In a robot joint this piece carries the gear's turning output to the next link, at up to 204 N m of torque and 204 N m of bending; 9,000 are needed a year. Take z = 0 where it seats on the next link, in a recess 113 mm across and 1.5 mm deep, with z toward the gear: ten M4 screws with 8 mm washers already stand in that link on a 100 mm circle, in two groups of five at 22.5° steps about 90° and 270°, and a radial M3 locking screw comes in at 123.75°, z = -3, inside an 88 mm bore. The gear's 85 mm ring seats at z = 13 with twelve M4 clearance holes on a 77 mm circle and threads behind them from z = 24, a 37 × 7 mm bearing with a 1 mm wave washer sits in the middle, an oil seal runs on 90 mm at z = 15.5 to 19, and a 19 mm tube passes through the axis.

Everything here must run true to one axis, so it is turned from 6061, with the holes milled afterwards.

A disc 13 mm thick joins the two sides. Toward the gear it has an 85 mm recess for the ring, an 8 mm deep bearing seat that also holds the wave washer, and a 90 mm neck for the seal. Bare 6061 would be too soft for that neck: it has about 95 HB, lip seals ask for 45 HRC, about 420 HB, and the lip would wear a groove and leak. So the neck is hard-anodised 0.04 mm thick, to at least 450 HV, which equals 45 HRC, with the other seats masked. Half of the layer grows outward, so the neck is turned to 89.97 mm, comes out of the bath at 90.01 mm and is polished to 90 mm. Twelve M4 × 25 screws sit 4.5 mm deep in the face, which leaves 5.5 mm of thread in the gear.

Toward the link, a rim 5 mm thick has ten keyholes. Their 9 mm ends pass the 8 mm washers, and a 12° twist brings the 4.5 mm slots under them, so the link comes off with all ten screws in place. In bending in the worst direction, the worst screw takes 204,000 × √((35.4 / 6,464)² + (35.4 / 18,536)²) = 1,180 N. A 12 mm wide lug reaches 5 mm into the link, and the locking screw enters its 3.1 mm notch.

The part in build123d (millimetres):

```python
"""Large output flange. z = 0 is the joint's origin here: the face that seats on the next link lies at z = -77.5, and z points toward the gear."""

import math
from collections import namedtuple
from build123d import *

Plug = namedtuple("Plug", "series spot angle lead")  # a JST socket on a board, and the free length of the wires at its plug


class Large:
    name = "Large"
    r, port_r, wall, blend = 59, 58, 2.8, 5
    port, end, out = 61, -62, -76  # lip of the side port, end of the barrel, lip of the next link
    rim, rim_slope = 43, 16
    cap_top, cap_slope, cap_lean, cap_round, cap_wall = 60.5, 10, 13, 5, 2.2
    band = 13
    # Keyhole coupling
    flange_r, flange_t, sink, neck_r, port_bore, spigot_r, hollow = 56.5, 5, 1.5, 45, 44, 43.5, 40
    m, coupling_r, group, group_pitch, coupling_screw, tap, keyhole, boss_r = 4, 50, 5, 22.5, 14, 9.5, 9, 4
    alignment_at, alignment_back, alignment_r, alignment_screw, alignment_boss = 90 + 1.5 * group_pitch, 4.5, 57.8, 20, 5.4  # the alignment screw's angle, distance behind the lip, seat, length and boss
    # Strain wave gear, size 25
    gear, gear_r, seat, brim, outer_ring, ring, ring_r, pitch_r, cam_bore = 25, 55, -31, 3, 19.5, 11, 42.5, 31.75, 28
    gear_screws, gear_screw_r, gear_screw, ring_screw_r, ring_screw, ring_screw_sink = 12, 51, 30, 38.5, 25, 4.5
    # Motor and shaft
    stator_r, stack_z, stack, winding, gap_r, rotor_bore, sleeve = 42.5, -23, 18, 6, 26, 30, 3.2
    bearing, bearing_z, lip_bore, rear_wall, lip = (6805, 25, 37, 7), 2.5, 31, 4, 12.5
    shaft_bore, press, axle, axle_bore, bush, bush_bore = 21, 0.03, 19, 16, 22, 19.14
    shield_r, shaft_seal = 47.5, (37, 4)
    # Brake, encoders and board
    hub, hub_face, star_t, star_arms, arm_w, clip = 30, 14.5, 2, 6, 9, (28.6, 1.5)
    lining_d, lining_t, spring_d, spring_high, spring_free, spring_force = 42, 0.8, 36.4, 1.5, 3.6, 160  # two faces at a friction of 0.35 slip at 2 N m
    post_z, riser, board_r, disc_r, pin_long, guide_deep = 9, 15, 54.2, 25, 10.5, 10.7
    posts = [(37, 35, 18), (37, -35, 18), (-32, 35, 6), (-32, -35, 6)]  # x, y, last standoff
    dowel_at, dowel_gap, cap_ribs, cap_rib = 105, 0.3, (25, 85, 148), 4
    reader_at, solenoid_at, key_at, notch = 180, 108, 205, (44, 14)
    plugs = {"axle power": Plug("VH", (34, 3), 90, 50), "port power": Plug("VH", (35, -15), 90, 38), "axle bus": Plug("PH", (14, -46), 0, 70), "port bus": Plug("PH", (43.5, -24), 90, 45),
             "motor": Plug("VH", (36, 20), 90, 77), "wrist power": Plug("XH", (1, -46), 0, 68)}
    rated, peak = 108, 150  # N m; the gear bears 67 at 2000 rpm, a mean of 108, peaks of 157, and 284 in an emergency stop


class Small:
    name = "Small"
    r, port_r, wall, blend = 38, 37.2, 2.7, 5
    port, end, out = 46.7, -45, -53
    rim, rim_slope = 23.5, 22
    cap_top, cap_slope, cap_lean, cap_round, cap_wall = 54.5, 0, 3.6, 5, 2
    band = 7
    # Keyhole coupling
    flange_r, flange_t, sink, neck_r, port_bore, spigot_r, hollow = 36, 3.5, 1, 27.5, 27, 26, 17.5
    alignment_at, alignment_back, alignment_r, alignment_screw, alignment_boss = 0, 3.7, 37, 14, 6.4
    m, coupling_r, group, group_pitch, coupling_screw, tap, keyhole, boss_r = 3, 31.5, 4, 30, 10, 7, 7, 3.5
    # Strain wave gear, size 14
    gear, gear_r, seat, brim, outer_ring, ring, ring_r, pitch_r, cam_bore = 14, 35, -20, 2.5, 14, 7.5, 25, 17.8, 18
    gear_screws, gear_screw_r, gear_screw, ring_screw_r, ring_screw, ring_screw_sink = 8, 32, 22, 22, 20, 3.5
    # Motor and shaft
    stator_r, stack_z, stack, winding, gap_r, rotor_bore, sleeve = 25, -14.5, 10, 4, 15, 20, 2.6
    bearing, bearing_z, lip_bore, rear_wall, lip = (6802, 15, 24, 5), 1, 20, 3, 7.5
    shaft_bore, press, axle, axle_bore, bush, bush_bore = 11.5, 0.02, 10, 8, 12, 10.12
    shield_r, shaft_seal = 29, (26, 4)
    # Brake, encoders and board
    hub, hub_face, star_t, star_arms, arm_w, clip = 20, 9, 1.5, 4, 6, (19, 1.2)
    lining_d, lining_t, spring_d, spring_high, spring_free, spring_force = 28, 0.5, 24.4, 1, 2.4, 40  # two faces at a friction of 0.35 slip at 0.34 N m
    post_z, riser, board_r, disc_r, pin_long, guide_deep = 7, 10, 34.2, 15, 6.5, 7
    posts = [(30.3 * math.cos(math.radians(a)), 30.3 * math.sin(math.radians(a)), 13) for a in (60, 180, 300)]
    dowel_at, dowel_gap, cap_ribs, cap_rib = 112.5, 1.5, (22, 76, 152), 3
    reader_at, solenoid_at, key_at, notch = 232, 132, 160, (26, 10)
    plugs = {"axle power": Plug("XH", (1, 28.5), 0, 55), "port power": Plug("XH", (22, -16.6), 90, 41), "axle bus": Plug("PH", (3, -28), 0, 55), "port bus": Plug("PH", (20.5, -3), 90, 41),
             "motor": Plug("XH", (22, 16.6), 90, 62)}
    rated, peak = 11, 28  # N m; the gear bears 7.8 at 2000 rpm, a mean of 11, peaks of 28, and 54 in an emergency stop


KEYHOLE_TWIST = 12
BOARD_T, STANDOFF, TOP_PLATE_T = 1.6, 15, 1
DISC_RISE = 4.4
READER_HIGH = 8.4
SOLENOID_OUT = 6.5
PLUNGER = 2
BRAKE_GAP = 0.5
PIN_OVERTRAVEL = 0.5  # room under the brake pin, so that the solenoid's plunger always reaches its own seat
PRESSURE_RING_T = 1
SHIELD_T = 1
LEAD_IN = 0.5
SHIELD_SUNK = 0.2  # the grease shield lies behind the gear's seat, so that the gear is clamped on metal alone
SPIGOT = 5
NOTCH_W = 3.1
NOTCH_LONG = 5
NOTCH_DEEP = 4.6
LUG = 12  # width of what is left of a large flange's spigot, which has to pass the barrel
CLEAR = {2: 2.4, 2.5: 2.9, 3: 3.4, 4: 4.5, 5: 5.5, 6: 6.6, 8: 8.5}
for j in (Large, Small):
    j.face = j.out - j.sink  # the output flange sinks into the next link's port
    j.outer_z = j.seat - j.brim - j.outer_ring
    j.ring_z = j.outer_z - j.ring
    j.front_z = j.ring_z - j.bearing[3]
    j.stack_top = j.stack_z + j.stack
    j.bearing_top = j.bearing_z + j.bearing[3]
    j.board_z = j.post_z + j.riser
    j.board_top = j.board_z + BOARD_T
    j.dowel_r, j.dowel_z = j.board_r - 3, j.board_z - j.dowel_gap
    j.disc_z = j.board_top + DISC_RISE
    j.magnet_z = j.board_top + READER_HIGH
    j.plate_z = j.board_top + STANDOFF
    j.plate_top = j.plate_z + TOP_PLATE_T
    j.star_z = j.hub_face + j.lining_t
    j.pressure_z = j.star_z + j.star_t + j.lining_t
    j.clip_z = j.pressure_z + PRESSURE_RING_T + j.spring_high
    j.star_r = j.disc_r + SOLENOID_OUT - PLUNGER / 2 - BRAKE_GAP
    j.pin_top = j.star_z - BRAKE_GAP
    j.pin_z = j.pin_top - j.pin_long
    j.pin_floor = j.pin_z - PIN_OVERTRAVEL
    j.guide_top = j.pin_floor + j.guide_deep
    j.shield_z = j.seat + SHIELD_SUNK
    j.seal_z = j.shield_z + SHIELD_T - j.shaft_seal[1] - LEAD_IN
TOOL_ALIGNMENT = 90
DOWN = (Align.CENTER, Align.CENTER, Align.MAX)


def polar(r, degrees):
    return r * math.cos(math.radians(degrees)), r * math.sin(math.radians(degrees))


def circle_of(r, count, start=0.0):
    return [polar(r, start + 360 * k / count) for k in range(count)]


def outline(*corners):
    """A closed sketch through corners (x, y), (x, y, "C", chamfer) or (x, y, "R", radius)."""
    with BuildSketch(mode=Mode.PRIVATE) as sketch:
        with BuildLine():
            Polyline(*[c[:2] for c in corners], close=True)
        make_face()
        for x, y, kind, size in (c for c in corners if len(c) == 4):
            (chamfer if kind == "C" else fillet)(sketch.vertices().sort_by_distance((x, y, 0))[0], size)
    return sketch.sketch


def turned(section, mode=Mode.ADD):
    """Revolves a section (radius, z) about z."""
    return revolve(Plane.XZ * section, Axis.Z, mode=mode)


def drill(plane, spots, d, depth):
    """Holes from the plane, against its normal."""
    with Locations(*[plane.location * Pos(*spot) for spot in spots]):
        Cylinder(d / 2, depth, align=DOWN, mode=Mode.SUBTRACT)


def above(z):
    return Plane.XY.offset(z)


def below(z):
    """The underside at z; patterns on it are symmetric about x."""
    return Plane((0, 0, z), (1, 0, 0), (0, 0, -1))


def coupling_angles(j):
    return [side + (k - (j.group - 1) / 2) * j.group_pitch for side in (90, 270) for k in range(j.group)]


def ring_spots(j):
    return circle_of(j.ring_screw_r, j.gear_screws, 180 / j.gear_screws)


def keyhole(j, angle):
    with BuildSketch(mode=Mode.PRIVATE) as hole:
        with BuildLine(mode=Mode.PRIVATE):
            slot = CenterArc((0, 0), j.coupling_r, angle, KEYHOLE_TWIST)
        SlotArc(slot, CLEAR[j.m])
        with Locations(polar(j.coupling_r, angle + KEYHOLE_TWIST)):
            Circle(j.keyhole / 2)
    return hole.sketch


def notch_outline(j):
    with BuildSketch(mode=Mode.PRIVATE) as notch:
        SlotCenterPoint((j.spigot_r - 1, 0), (j.spigot_r - NOTCH_LONG + NOTCH_W / 2, 0), NOTCH_W)
    return notch.sketch


def beside_lug():
    j = Large
    with BuildSketch(mode=Mode.PRIVATE) as scrap:
        Circle(j.port_bore)
        with Locations(Rot(0, 0, j.alignment_at) * Pos(j.spigot_r, 0)):
            Rectangle(2 * LUG, LUG, mode=Mode.SUBTRACT)
    return scrap.sketch


def keyholes(j, face, *more_notches):
    """Cuts the keyholes of a coupling flange, from its face inward, and the notches for the alignment screw."""
    extrude([(face * keyhole(j, a)).face() for a in coupling_angles(j)], j.flange_t, dir=face.z_dir, mode=Mode.SUBTRACT)
    extrude([(face.offset(-SPIGOT) * Rot(0, 0, a) * notch_outline(j)).face() for a in (j.alignment_at, *more_notches)], NOTCH_DEEP, dir=face.z_dir, mode=Mode.SUBTRACT)
    if j is Large:
        extrude(face * beside_lug(), SPIGOT, dir=-face.z_dir, mode=Mode.SUBTRACT)


def flange_rim(j, lip=0.0):
    """Corners of a coupling flange, 0.06 under its recess, from the face round to the neck."""
    r, back = j.flange_r - 0.03, lip - j.sink + j.flange_t
    return [(r, lip - j.sink, "C", 0.3), (r, back), (j.neck_r, back)]


def spigot_corners(j, bore, face):
    """The spigot of a coupling flange, from its bore out to the flange's face."""
    return [(bore, face - SPIGOT, *("C", 0.5) * (j is Small)), (j.spigot_r, face - SPIGOT, "C", 0.5), (j.spigot_r, face)]


def tool_notches(j):
    """A small output flange has a second notch, for the tool flange's alignment screw."""
    return [TOOL_ALIGNMENT] * (j is Small)


def output_flange_section(j):
    collar, seat_r, floor = j.end + 6, j.bearing[2] / 2, j.front_z - 1
    spigot = [(j.hollow, j.face), *spigot_corners(j, j.hollow, j.face)]
    return outline((j.axle / 2, j.face, "C", 0.5), *spigot, *flange_rim(j, j.out), (j.neck_r, collar, "C", 0.6), (j.ring_r, collar, "C", 0.4), (j.ring_r, j.ring_z),
                   (seat_r, j.ring_z, "C", 0.4), (seat_r, floor), (j.axle / 2, floor))


j = Large

with BuildPart() as flange:
    turned(output_flange_section(j))  # the seal's neck is drawn at its finished size, hard-anodised and polished
    keyholes(j, above(j.face), *tool_notches(j))
    drill(below(j.face), ring_spots(j), CLEAR[j.m], j.ring_z - j.face)
    drill(below(j.face - SPIGOT), ring_spots(j), 2 * j.m, SPIGOT + j.ring_screw_sink)

result = flange.part
```
